- Drives a toothed belt from a small servo motor; ratio 1:1 to a 30-tooth pulley.
- Belt: HTD 5M, 9 mm wide, its middle 22 mm from the motor's flange.
- The driven pulley guides the belt only on the side away from the motor.
- Motor shaft: 14 mm, 30 mm long, with a 5 mm key that stands 2 mm proud and has 7 mm of straight flank.
- Torque 3.5 N m at peak, both ways; about 4,500 rpm.
- Once on its motor, the pulley must pass through a 60 mm hole. It then runs in a channel 56 mm wide.
- The belt is hung on from the shaft's free end.
- 600 a year.

The ratio fixes 30 teeth, which gives 46.6 mm over the tips. One flange, 1 mm thick and 50.6 mm across, sits on the motor's side. The driven pulley guards the other side, so the belt is held between the two, yet slides on from the open end. The flange passes the 60 mm hole and clears the channel by 2.7 mm each side.

At 12 mm wide, the pulley leaves the 9 mm belt 0.5 mm from the flange.

The key carries 3.5 N m / 7 mm = 500 N, or 36 MPa on its flank. Hard 7075 bears that in both directions and is lighter to accelerate than steel. An M4 set screw presses on the key's back and keeps the pulley in place along the shaft.

The blank is turned, the grooves are milled and the keyway is broached. Tumbling and anodising finish the teeth.

CAD program (build123d, mm):

```python
"""Motor pulley. z = 0 is its end face on the motor's side, 16 mm from the motor's flange; the shaft's free end is up."""

import math
from typing import NamedTuple
from build123d import *

WAYS = {"+X": (1, 0, 0), "-X": (-1, 0, 0), "+Y": (0, 1, 0), "-Y": (0, -1, 0), "+Z": (0, 0, 1), "-Z": (0, 0, -1)}
PITCH = {3: 0.5, 4: 0.7, 5: 0.8, 6: 1, 8: 1.25, 10: 1.5, 12: 1.75, 20: 2.5}  # ISO 261
LEAD_IN = 0.5
PLAY = 0.04  # comes off a spigot or shaft that slips into its bore
CUT = Mode.SUBTRACT


def facing(way, x=0, y=0, z=0, across=None):
    """The plane through a point that looks along an axis."""
    return Plane((x, y, z), WAYS[across or ("+Z" if "X" in way else "+X")], WAYS[way])


def polar(radius, angle):
    return radius * math.cos(math.radians(angle)), radius * math.sin(math.radians(angle))


def circle_of(count, diameter, start=0):
    return [polar(diameter / 2, start + 360 * k / count) for k in range(count)]


class Bolts(NamedTuple):
    """A pattern of cap screws on a joint face, which looks toward their heads."""
    points: list
    m: int
    grip: float
    length: float
    plane: Plane = Plane.XY
    fine: float = 0

    def on(self, plane):
        return self._replace(plane=plane)

    @property
    def pitch(self):
        return self.fine or PITCH[self.m]

    @property
    def depth(self):
        return math.ceil(self.length - self.grip + 2 * self.pitch)


class Key(NamedTuple):
    """A square parallel key to DIN 6885 A, and the depths of its seat and keyway."""
    width: float
    length: float
    in_shaft: float
    in_hub: float


class Motor(NamedTuple):
    """z = 0 is the flange's face; the shaft points up. Sockets stand on the +y side, at (x, z)."""
    side: float
    length: float
    spigot: float
    shaft: float
    shaft_length: float
    bolts: Bolts
    sockets: list
    socket_way: str
    plug: int


WRIST_MOTOR = Motor(72, 148, 60, 14, 30, Bolts(circle_of(4, 75, 45), 5, 8, 16), [(-14, -128), (14, -128)], "+Z", 17)
SET_SCREW = (4, 5)
KEY, MOTOR_KEY = Key(3, 10, 1.8, 1.4), Key(5, 12, 3, 2.3)
SPLINE_TEETH, SPLINE_MODULE, SPLINE_ANGLE, SPLINE_SHIFT = {15: 28, 17: 32, 25: 48}, 0.5, 20, 0.8


def key_for(diameter):
    """None on the splined sizes."""
    return {8: KEY, WRIST_MOTOR.shaft: MOTOR_KEY}.get(diameter)


BELT_PITCH = 5
PULLEY_WIDTH = 12
PULLEY_FLANGE = 1
PITCH_LINE = 0.57
GROOVE_WIDTH = 3.3
GROOVE_DEPTH = 2.2


def pitch_radius(teeth):
    return teeth * BELT_PITCH / (2 * math.pi)


PULLEYS = {"motor": (30, 14), "outer tube": (30, 25), "middle tube": (30, 15), "wrist": (30, 17), "small": (24, 17), "large": (36, 8)}  # teeth, bore
PULLEY_SCREW_Z, KIDNEY = PULLEY_WIDTH / 2, (17, 8, 70)  # slots in the large pulley: radius, width, angle
PULLEY_NOSE = (28, 3, 0.2)


def outline(points, plane=Plane.XY):
    """A closed outline; a third number rounds that corner."""
    with BuildSketch(plane) as sketch:
        Polygon(*[p[:2] for p in points], align=None)
        for x, y, radius in (p for p in points if len(p) == 3):
            fillet(sketch.vertices().sort_by_distance((x, y, 0))[0], radius)
    return sketch.sketch


def rounded_plate(plane, width, height, radius=0):
    with BuildSketch(plane) as sketch:
        RectangleRounded(width, height, radius) if radius else Rectangle(width, height)
    return sketch.sketch


def at(plane, x, y):
    return Plane(plane.from_local_coords((x, y, 0)), plane.x_dir, plane.z_dir)


def turned(plane, points, mode=Mode.ADD):
    """Revolves (radius, height) points about the plane's normal."""
    revolve(outline(points, Plane(plane.origin, plane.x_dir, -plane.y_dir)), Axis(plane.origin, plane.z_dir), mode=mode)


def rod(plane, diameter, low, high, mode=Mode.ADD, points=((0, 0),)):
    with Locations(*[at(plane.offset((low + high) / 2), *p) for p in points]):
        Cylinder(diameter / 2, abs(high - low), mode=mode)


def slab(plane, width, height, low, high, radius=0, mode=Mode.ADD, taper=0):
    extrude(rounded_plate(plane.offset(low), width, height, radius), high - low, taper=taper, mode=mode)


def radial(z, radius, way="+X"):
    return facing(way, *(radius * Vector(WAYS[way]) + Vector(0, 0, z)))


def stepped(start, steps, side, lead=LEAD_IN):
    """The (radius, z) line of steps, with a lead-in on each corner that stands out. side: 1 outside, -1 in a bore."""
    line, low = [], start
    for k, (diameter, high) in enumerate(steps):
        r = diameter / 2
        before, after = (min(side * (diameter - steps[j][0]) / 2, lead) if 0 <= j < len(steps) else lead for j in (k - 1, k + 1))
        line += [(r - side * before, low), (r, low + lead)] if before > 0 else [(r, low)]
        line += [(r, high - lead), (r - side * after, high)] if after > 0 else [(r, high)]
        low = high
    return [point for k, point in enumerate(line) if k == 0 or math.dist(point, line[k - 1]) > 1e-6]


def spline_outline(size, root, tip, play=0):
    """The shaft's teeth between two radii, with a gap on +x; play widens them, for a hub. The flanks are drawn as chords"""
    teeth, pressure = SPLINE_TEETH[size], math.radians(SPLINE_ANGLE)
    pitch = SPLINE_MODULE * teeth / 2
    involute = lambda r: math.tan(a := math.acos(pitch * math.cos(pressure) / r)) - a
    half = lambda r: math.degrees((math.pi / 2 + 2 * SPLINE_SHIFT * math.tan(pressure)) / teeth + involute(pitch) - involute(r) + play / size)
    return [polar(r, 360 * (k + 0.5) / teeth + side * half(r)) for k in range(teeth) for side, r in ((-1, root), (-1, tip), (1, tip), (1, root))]


def hub_spline(size):
    return spline_outline(size, size / 2 - SPLINE_MODULE, (size + PLAY / 2) / 2, PLAY / 2)


def pilot_bore(size):
    """A hub's bore before it is broached."""
    return size - 2 * SPLINE_MODULE * (size in SPLINE_TEETH)


def broached(bore, low, high):
    """A hub's keyway or spline."""
    if key := key_for(bore):
        slab(facing("+Z", bore / 2), 2 * key.in_hub, key.width, low, high, mode=CUT)
    else:
        extrude(outline(hub_spline(bore), Plane.XY.offset(low)), high - low, mode=CUT)


def set_screw_hole(z, bore, outside):
    rod(radial(z, 0), SET_SCREW[0], bore / 2 - 1, outside / 2 + 1, CUT)


def groove_radius(teeth):
    """Where the centres of the grooves' round bottoms lie."""
    return pitch_radius(teeth) - PITCH_LINE - GROOVE_DEPTH + GROOVE_WIDTH / 2


def pulley_blank(kind):
    teeth, bore = PULLEYS[kind]
    tip = pitch_radius(teeth) - PITCH_LINE
    diameter, length, edge = PULLEY_NOSE
    back = stepped(-length, ((diameter, 0), (2 * (tip + 2), PULLEY_FLANGE)), 1, edge)[:-2] if kind == "outer tube" else [(tip + 2, 0)]
    outside = [*back, (tip + 2, PULLEY_FLANGE), (tip, PULLEY_FLANGE), (tip, PULLEY_WIDTH)]
    return outside, stepped(outside[0][1], ((pilot_bore(bore), PULLEY_WIDTH),), -1)


kind = "motor"

teeth, bore = PULLEYS[kind]
outside, inside = pulley_blank(kind)
with BuildPart() as wheel:
    turned(Plane.XY, outside + inside[::-1])
    with BuildSketch(Plane.XY.offset(PULLEY_FLANGE)):
        with PolarLocations(groove_radius(teeth) + 2, teeth):
            SlotCenterToCenter(4, GROOVE_WIDTH)
    extrude(amount=PULLEY_WIDTH, mode=CUT)
    broached(bore, inside[0][1], PULLEY_WIDTH)
    set_screw_hole(PULLEY_SCREW_Z, bore, 2 * pitch_radius(teeth))
    if kind == "large":
        radius, width, angle = KIDNEY
        with BuildSketch():
            for middle in (90, 270):
                SlotArc(Edge.make_circle(radius, start_angle=middle - angle / 2, end_angle=middle + angle / 2), width)
        extrude(amount=PULLEY_WIDTH, mode=CUT)

result = wheel.part
```
